On the end of a hydraulic valve, this plate shows the setting of a screw spindle and stops it from being screwed out. All positions are from the spindle's axis. The valve's end face is 40 mm wide and 48.5 high, with an M27 thread in the middle and four M3 tapped holes on 30.5 x 22 mm; the screws are of class 8.8, with heads 5.5 mm across.

An 18 mm stem passes out through the plate and has a dot on its end, to be read in tenths of a turn. Behind the plate, the spindle's collar has a flat end 24.4 mm across. Run outward at full pressure, 315 bar, it presses with 6.3 kN, and up to about 9 kN if the key is forced. The plate lives in an oily, sometimes damp workshop, and 10,000 are made a year.

As a dial this could be thin sheet; the stop load decides otherwise. The plate is 2.5 mm 42CrMo4, stamped in a progressive die, engraved, hardened to about 38 HRC and zinc plated against damp.

The 19 mm hole clears the stem by 0.5 mm a side and leaves 2.7 mm of overlap all round for the collar. The outline, 39 x 31 mm with 3 mm corners, stays inside the end face. The 3.4 mm screw holes keep at least 2.55 mm to the edge, just over one thickness.

At 6.3 kN I estimate 640 MPa in the plate and 950 at the screw holes, still elastic but to be tested. The M3 screws are weaker: in class 8.8, prying would take them slightly past yield above about 280 bar. At 9 kN they would see about 1,020 MPa, and class 8.8 breaks at 800; further turns could then free the spindle under pressure. So I ask the valve's designer to fit M3 x 8 socket head screws of class 12.9 instead, zinc-flake coated. Their heads are also 5.5 mm across, and the plate's holes suit them. These yield at about 1,080 MPa and break at 1,220. The margin is thin, and at 9 kN the edges of the plate's screw holes would reach about 1,350 MPa and yield locally, so the test must go up to that load. Forcing the key outward under pressure must still be forbidden in the instructions.

Ten ticks, 0.25 mm deep, lie just outside the stem, clear of the screw heads.

CAD program (CadQuery, mm):

```python
"""Scale plate."""

import cadquery as cq

PLATE_W, PLATE_H, PLATE_T, PLATE_R, PLATE_HOLE = 39, 31, 2.5, 3, 19
TICKS, TICK_START, TICK_R = 10, 90, 11.5
TICK_L, TICK_W, TICK_DEPTH = 2, 0.6, 0.25
SCREW_GRID, SCREW_HOLE = (30.5, 22), 3.4  # for M3 socket head screws of class 12.9

plate = (
    cq.Workplane("XY")
    .rect(PLATE_W, PLATE_H)
    .extrude(PLATE_T)
    .edges("|Z")
    .fillet(PLATE_R)
    .faces(">Z")
    .workplane(origin=(0, 0, PLATE_T))
    .hole(PLATE_HOLE)
    .faces(">Z")
    .workplane(origin=(0, 0, PLATE_T))
    .rect(*SCREW_GRID, forConstruction=True)
    .vertices()
    .hole(SCREW_HOLE)
    .faces(">Z")
    .workplane(origin=(0, 0, PLATE_T))
    .polarArray(TICK_R, TICK_START, 360, TICKS)
    .slot2D(TICK_L + TICK_W, TICK_W)
    .cutBlind(-TICK_DEPTH, taper=45)
)

result = plate
```
